- Turns a crawler's folding camera arm; passes from the sea through a greased gearbox to the sea again.
- Positions along the axis from the middle of the worm wheel's teeth, mm.
- Near link: bore 8, −33.5 to −24, M4 set screw at −28.75.
- Near bush: bore 8, −21.5 to −14. Far bush: bore 14, 15.5 to 21.5, flange to 22.5. One 1.5 mm O-ring seals the shaft in each.
- Wheel: bore 10, −10.5 to 3.5, driven through a slipping ring 9 x 10 x 10 (3 N m). The shaft enters bushes and wheel from the far side.
- Far link: face at 30.5, wall 3, centre hole 8; four M2.5 screws and a 3 mm dowel on radius 6.5. Round them an O-ring 18 x 1.5, in a groove of the link's face 17.5 to 21.5 across, seals against the shaft.
- A 2 mm lead runs from inside the far link to a cable duct beside the wheel, at 9 to 15.5.
- A magnet 8 x 8, lying across the axis at 9, is read by a sensor.
- Sea to 30 m; 20 a year.

Since the bushes, the wheel and the near link all go on from one end, the diameters fall steadily: 14 mm in the far bush, 10 mm in the wheel, 8 mm in the near bush and link. The bushes' O-rings lie in grooves of the shaft, so they pass no sharp edge on the way in. A third groove holds the slipping ring, and the step beside it stops the wheel.

A 24 mm flange takes the far link's four screws and dowel, and covers the groove of its O-ring. Its spigot centres the link. The near link's set screw bears on a milled flat.

The lead enters through a 5 mm bore and leaves by a slanted 4 mm hole into the duct. The magnet is potted in a cross hole 11 mm deep, whose floor centres it on the axis.

The thinnest section is the near O-ring groove, 5.7 mm. If all 3 N m passed there, the shear would be 83 MPa, which 316 bears. The shaft is turned, then milled and drilled in a jig, and passivated.

The model, in FreeCAD:

```python
"""Shoulder shaft. The wheel is pressed up to its shoulder, and its O-rings lie in grooves, so that they pass no edge on the way in."""

import math
import FreeCAD as App
import Part
from FreeCAD import Vector

PITCH = {2: 0.4, 2.5: 0.45, 3: 0.5, 4: 0.7, 5: 0.8, 6: 1, 8: 1, 12: 1.5, 34: 1}
PLAY = 0.04  # running and sliding fits, taken off the shaft
LEAD_IN = 0.3
DOWEL_TIGHT = 2.99  # for a dowel that only its fit keeps in
GROOVE_W = 2.0
GROOVE_H = 1.15
POTTING = 0.1
BLOCK_W = 43
SHOULDER_FACE = 7
SHOULDER_HUB = (13, 7)
PIVOT_D = 8
BUSH_FLANGE_T = 1
SHOULDER_D, SHOULDER_SEAT_D = 14, 10  # the shaft's far journal and the wheel's seat
SEAL_BUSH, SHOULDER_BUSH = (PIVOT_D, 14, 7.5, 16), (SHOULDER_D, 19, 6, 22)  # acetal: bore, seat, length and flange
SEAL_BUSH_PLAY = 0.08
WAVE = 0.5
SHOULDER_RING_L = 10
SHOULDER_MAGNET = (8, 8)  # magnetised along, and potted with epoxy in a cross hole of the shoulder shaft
NEAR_Y = -33.5
NEAR_T = 9.5
PIVOT_PROUD = 2
FAR_Y = 30.5
FAR_WALL = 3
ARM_FLANGE_D = 24
ARM_FLANGE_Y = BLOCK_W / 2 + BUSH_FLANGE_T + 0.1
ARM_SCREW_R = 6.5
ARM_BORE, ARM_EXIT = 5, (4, 17, 60, 135)  # cable way: bore, and a slanted exit (diameter, from, slant, direction)
ARM_MAGNET_Y, ARM_MAGNET_WAY = 9, ARM_EXIT[3] + 90  # square to the exit: it points at its probe with the arm half raised
ARM_PIN = (ARM_SCREW_R, 0)  # clocks the far link to the shaft's flat, and so to the near link
PIVOT_FLAT = 0.7


def turned(outside, inside=None):
    """A round piece about z from (diameter, z) corners of its outside and of its bore, both with z rising."""
    inside = inside or [(0, outside[0][1]), (0, outside[-1][1])]
    points = [Vector(d / 2, 0, z) for d, z in [*outside, *inside[::-1]]]
    profile = Part.Face(Part.makePolygon(points + points[:1]))
    return profile.revolve(Vector(0, 0, 0), Vector(0, 0, 1), 360)


def stepped(*steps, ends=LEAD_IN):
    """Corners of a shaft from its (diameter, from, to) steps, with both ends chamfered; a bore takes negative ends."""
    corners = [(d, z) for d, a, b in steps for z in sorted({a, b})]
    (d0, z0), (d1, z1) = corners[0], corners[-1]
    return [(d0 - 2 * ends, z0), (d0, z0 + abs(ends)), *corners[1:-1], (d1, z1 - abs(ends)), (d1 - 2 * ends, z1)] if ends else corners


def bored(*steps, lead=0.0, point=False):
    """A hole down from z = 0 in (diameter, depth) steps, with a chamfered mouth and a drill's point if asked."""
    first = steps[0][0]
    corners = [(first + 2 * lead, 0), (first, -lead)] if lead else [(first, 0)]
    for k, (d, depth) in enumerate(steps):
        corners += [(d, -steps[k - 1][1])] * (k > 0) + [(d, -depth)]
    d, z = corners[-1]
    return turned(corners[::-1], [(0, z - 0.3 * d * point), (0, 0)])


def tap_depths(d, grip):
    """How deep a blind hole is tapped and drilled for a screw that goes grip deep."""
    return round(grip + 1.6 * PITCH[d], 1), round(grip + 3.3 * PITCH[d], 1)


def tapped(d, grip):
    return bored(*zip((d, d - PITCH[d]), tap_depths(d, grip)), point=True)


def pinned(d, depth):
    """A blind reamed hole for a dowel."""
    return bored((d, depth + 0.3), (round(d - 0.2, 1), depth + 1), lead=LEAD_IN, point=True)


def holes(piece, at, spots, cutter):
    """Takes the cutter out of the piece, down from z = at, at each spot."""
    for x, y in spots:
        piece = piece.cut(cutter.translated(Vector(x, y, at)))
    return piece


def polar(r, angles, centre=(0, 0)):
    return [(centre[0] + r * math.cos(math.radians(a)), centre[1] + r * math.sin(math.radians(a))) for a in angles]


CORNERS = (45, 135, 225, 315)


def grooved(d, start, end, at, bottom, width=GROOVE_W):
    """Steps of a length of shaft with a groove whose middle lies at z = at."""
    return (d, start, at - width / 2), (bottom, at - width / 2, at + width / 2), (d, at + width / 2, end)


def turn(slant, way):
    """Tips z over by the slant, towards that many degrees from x."""
    return App.Rotation(Vector(0, 0, 1), way) * App.Rotation(Vector(0, 1, 0), slant)


SEAT_Y = -SHOULDER_FACE / 2 - SHOULDER_HUB[1]
SHOULDER_RING_Y = -SHOULDER_HUB[1] / 2
NEAR_SEAL_Y, FAR_SEAL_Y = (SEAL_BUSH[2] - BLOCK_W) / 2, BLOCK_W / 2 - SHOULDER_BUSH[2] / 2
SHOULDER_SHAFT = stepped(*grooved(PIVOT_D - SEAL_BUSH_PLAY, NEAR_Y - PIVOT_PROUD, SEAT_Y - 2, NEAR_SEAL_Y, PIVOT_D - 2 * GROOVE_H),
                         *grooved(SHOULDER_SEAT_D - PLAY, SEAT_Y, SHOULDER_FACE / 2, SHOULDER_RING_Y, SHOULDER_SEAT_D - 2 * WAVE - PLAY, SHOULDER_RING_L + 0.2),
                         (SHOULDER_D - 1, SHOULDER_FACE / 2, SHOULDER_FACE / 2), *grooved(SHOULDER_D - SEAL_BUSH_PLAY, SHOULDER_FACE / 2 + 1, ARM_FLANGE_Y, FAR_SEAL_Y, SHOULDER_D - 2 * GROOVE_H),
                         (ARM_FLANGE_D, ARM_FLANGE_Y, FAR_Y), (PIVOT_D - PLAY, FAR_Y, FAR_Y + FAR_WALL - 0.3), ends=0.5)
ARM_END = SHOULDER_SHAFT[-1][1]
EXIT_FROM = App.Placement(Vector(0, 0, ARM_EXIT[1]), turn(180 - ARM_EXIT[2], ARM_EXIT[3]))  # z runs out along the exit
CROSS_HOLE_D, CROSS_HOLE_DEEP, CROSS_HOLE_LEAD = SHOULDER_MAGNET[0] + 2 * POTTING, (SHOULDER_D + SHOULDER_MAGNET[1]) / 2, 0.5
CROSS_HOLE = App.Placement(Vector(0, 0, ARM_MAGNET_Y), turn(90, ARM_MAGNET_WAY))
CROSS_HOLE_FLOOR = -SHOULDER_MAGNET[1] / 2  # its floor centres the magnet
NEAR_MID = NEAR_Y + NEAR_T / 2
SHOULDER_FLAT = (PIVOT_D, NEAR_MID, 6, -90)


def flat(piece, d, z, length, way):
    """Mills a flat for a set screw on the shaft, facing that many degrees from x."""
    cutter = Part.makeBox(d, d, length, Vector(d / 2 - PIVOT_FLAT, -d / 2, z - length / 2))
    return piece.cut(cutter.rotated(Vector(0, 0, 0), Vector(0, 0, 1), way))


shaft = turned(SHOULDER_SHAFT)
shaft = holes(shaft, ARM_END, [(0, 0)], bored((ARM_BORE, ARM_END - ARM_EXIT[1] + 2), lead=0.5))
shaft = holes(shaft, FAR_Y, polar(ARM_SCREW_R, CORNERS), tapped(2.5, 5))
shaft = holes(shaft, FAR_Y, [ARM_PIN], pinned(DOWEL_TIGHT, 5))
cable_exit = Part.makeCylinder(ARM_EXIT[0] / 2, SHOULDER_D)
shaft = shaft.cut(cable_exit.transformed(EXIT_FROM.toMatrix()))
cross_hole = bored((CROSS_HOLE_D, CROSS_HOLE_DEEP), lead=CROSS_HOLE_LEAD).translated(Vector(0, 0, CROSS_HOLE_FLOOR + CROSS_HOLE_DEEP))
shaft = shaft.cut(cross_hole.transformed(CROSS_HOLE.toMatrix()))
shaft = flat(shaft, *SHOULDER_FLAT)

result = shaft
Part.show(result)
```
